Two rear wheels of a garden cart turn on one fixed axle. From the cart's middle, to each side: an arch leg 12 mm thick stands about 128 mm out, a 3 mm brace reaches from 144.5 to 147.5 mm, and both have 16.25 mm holes for the axle and must be fixed to it for good. A loose spacer and the wheel's two ball bearings, with 16.15 mm bores, fill the length from 147.5 to 212 mm. The wheel needs about 1 mm of end play and must come off with ordinary tools. The tyre's middle is 200 mm out. Each wheel carries 810 N, and 1.3 kN when it hits a kerb. Expect rain and mud, and a tight price. 40,000 a year.

Bending is greatest at the arch leg, 72 mm from the tyre's middle. For a 16 mm bar that is about 1,330 N x 72 / 402 mm³ = 238 MPa, which S355 bears with a third of its strength to spare.

The bearings' inner rings stand still on the axle, and the cart goes at walking pace. Bright bar as drawn, 16 h9, is therefore good enough: it leaves 0.15 to 0.19 mm of play and saves grinding.

Only the ends are turned. At 213 mm from the middle each steps down to an M12 thread, 19 mm long. The washer stops on the step, so the lock nut can be pulled tight and the wheel still keeps its 1 mm of play. Washer and nut take 17 mm of the thread.

The bar is 464 mm long and the same at both ends. It is welded to arch and braces, then powder coated with the journals masked.

The model, in CadQuery:

```python
"""Rear axle."""

import cadquery as cq

FLOAT = 1  # end play of what turns, with room for the powder coat
WHEEL_Y = 200
ROD_D = 16
AXLE_THREAD, AXLE_CHAMFER = 12, 1.2  # M12
HUB_Z = (-43.5, 10.5)
BEARING_FLANGE = (38, 1.5)
JOURNAL_END = WHEEL_Y + HUB_Z[1] + BEARING_FLANGE[1] + FLOAT
AXLE_END = JOURNAL_END + 19

thread = (
    cq.Workplane("XZ")
    .circle(AXLE_THREAD / 2)
    .extrude(AXLE_END, both=True)
    .faces("<Y or >Y")
    .edges()
    .chamfer(AXLE_CHAMFER)
)

result = (
    cq.Workplane("XZ")
    .circle(ROD_D / 2)
    .extrude(JOURNAL_END, both=True)
    .union(thread)
)
```
